- Turns the water from an upright leg tube into a horizontal arm, in full view on a traditional mixer.
- Datum: the point where the two axes cross at 90°.
- Leg tube: 25 mm outside, 21 mm bore, coming from below and ending 12 mm from the datum.
- Arm: 22 mm spigot with a 19 mm bore, ending 12.5 mm from the datum. Its 25 mm shoulder sits 18 mm from the datum.
- Both joints are permanent and watertight.
- Carries a 100 N forward pull and about 2 N·m from the weight of the mixer head.
- Water to 75 °C, 1,000 kPa static.
- 4,000 a year.

A ball suits the style and can be turned from CW617N bar, with no casting pattern. It is 44 mm across, with a flat 18 mm from the centre where the arm's shoulder seats.

Both joints are silver brazed, so the sockets are 0.1 mm over the tube and the spigot. Each gives about 6 mm of depth. Seats 12 mm from the centre are close to the limit: with both 1 mm deeper, the two sockets would break into each other.

Two 19 mm bores make the water way. The one from the arm runs 10.5 mm past the centre, so the bore from below opens into it over its full width. At least 5 mm of brass remains behind the drill's point. The ball is polished and chromed after brazing, together with its tube and arm.

The model, in CadQuery:

```python
"""Elbow. The arm's socket looks along +Z, the pipe's along -Y."""

from math import sqrt
import cadquery as cq

PIPE_D = 25
ELBOW_D, ELBOW_FLAT = 44, 18
ELBOW_BORE, ELBOW_SEAT, BRAZE_GAP = 19, 12, 0.1
ARM_SPIGOT = 22

r = ELBOW_D / 2
arm_r = (ARM_SPIGOT + BRAZE_GAP) / 2
bore_r = ELBOW_BORE / 2
bore_end = -(bore_r + 1)

# Half a section through the Z axis: the ball with its flat, the arm's socket and
# the bore below it, which ends in the drill's point.
elbow = (
    cq.Workplane("XZ")
    .moveTo(0, -r)
    .threePointArc((r, 0), (sqrt(r**2 - ELBOW_FLAT**2), ELBOW_FLAT))
    .lineTo(arm_r, ELBOW_FLAT)
    .lineTo(arm_r, ELBOW_SEAT)
    .lineTo(bore_r, ELBOW_SEAT)
    .lineTo(bore_r, bore_end)
    .lineTo(0, bore_end - 0.3 * ELBOW_BORE)
    .close()
    .revolve(360, (0, 0, 0), (0, 1, 0))
)

# The pipe's socket, and its bore that runs into the arm's
pipe_face = cq.Plane(origin=(0, -r, 0), normal=(0, -1, 0))
elbow = (
    elbow.copyWorkplane(cq.Workplane(pipe_face))
    .circle((PIPE_D + BRAZE_GAP) / 2)
    .cutBlind(ELBOW_SEAT - r)
    .copyWorkplane(cq.Workplane(pipe_face))
    .circle(bore_r)
    .cutBlind(-r)
)

result = elbow
```
